Soft water leaving a softener has to be metered. This wheel turns in the outlet and carries a magnet past a sensor outside the pipe wall.

Datum: pipe axis, z 0 at the head of a fixed pin, downstream positive. The pin is 2 mm across with a 7 mm head. The next fixed face, a 5.5 mm boss, is at z 8.6. The pipe's bore is 27.3 mm, and a key stands into it as far as radius 13.3. The magnet is a ferrite ring, 12 outside, 6 inside, 5 long, magnetised across. The sensor's middle is at z 2.8 and must lie within the magnet's length.

Flow reaches 35 L/min, at 4 to 49 °C and up to 8.6 bar. The controller needs at least 10 turns a litre. We need 60,000 a year.

I mould the wheel in PP straight round the magnet, so there is no joint to come loose. PP is light and takes up hardly any water. The hub is 15.5 across and 8 long, which leaves 0.6 of end play. It covers the magnet by 1.5 mm at the ends and about 1.7 round the outside. Three small pins on each side hold the magnet in the mould; the holes they leave do no harm, since ferrite doesn't rust.

Eight blades, 1.2 thick round the wheel and 1.08 square to their faces, have flat tips 12.5 from the axis. The corners of the tips reach radius 12.76 and clear the key by 0.54. Each shifts sideways 3.9 mm over its 8 mm length. The ring round the hub has about 397 mm², so a litre moves 2,520 mm along the pipe and drives the blades 1,230 mm round. At a mean radius of 10.1 that is 19 turns.

The parting line climbs under each blade, so the mould opens straight. The bore tapers from 2.35 to 2.2 mm and runs freely on the pin.

The part in CadQuery (millimetres):

```python
"""Turbine."""

import math
import cadquery as cq

DRAFT = 0.6
TURBINE_H = 8
BLADES = 8
BLADE_SKEW = 3.9
MAGNET_D, MAGNET_BORE, MAGNET_Z = 12, 6, (1.5, 6.5)


def post(d, z0, z1, draft=DRAFT):
    """A boss or core pin, d across at z0 and drafted toward z1."""
    r1 = d / 2 - abs(z1 - z0) * math.tan(math.radians(draft))
    return (
        cq.Workplane("XZ")
        .polyline([(0, z0), (d / 2, z0), (r1, z1), (0, z1)])
        .close()
        .revolve(360, (0, 0, 0), (0, 1, 0))
    )


def blade_shadow():
    """The room under a blade."""
    return (
        cq.Workplane("YZ", origin=(7, 0, 0))
        .polyline([
            (-BLADE_SKEW / 2, 0),
            (BLADE_SKEW / 2 + 0.6, 0),
            (BLADE_SKEW / 2 + 0.6, TURBINE_H),
            (BLADE_SKEW / 2, TURBINE_H),
        ])
        .close()
        .extrude(5.5)
    )


def make_magnet():
    return (
        cq.Workplane("XY", origin=(0, 0, MAGNET_Z[0]))
        .circle(MAGNET_D / 2)
        .circle(MAGNET_BORE / 2)
        .extrude(MAGNET_Z[1] - MAGNET_Z[0])
    )


turbine = post(15.5, 0, TURBINE_H)

foot = cq.Workplane("XY").moveTo(9.7, -BLADE_SKEW / 2).rect(5.6, 1.2).val()
blade = cq.Workplane(obj=cq.Solid.extrudeLinear(foot, [], cq.Vector(-0.1, BLADE_SKEW, TURBINE_H)))
root = blade_shadow().intersect(post(16, TURBINE_H, 0))
blade = blade.union(root)
for i in range(BLADES):
    turbine = turbine.union(blade.rotate((0, 0, 0), (0, 0, 1), i * 360 / BLADES))

turbine = turbine.cut(post(2.35, TURBINE_H, 0)).cut(make_magnet())

# the mould holds the magnet here
pins = post(2, 0, MAGNET_Z[0]).union(post(2, TURBINE_H, MAGNET_Z[1])).val()
turbine = turbine.cut(
    cq.Workplane("XY")
    .polarArray((MAGNET_D + MAGNET_BORE) / 4, 0, 360, 3)
    .eachpoint(lambda loc: pins.moved(loc))
)

result = turbine
```
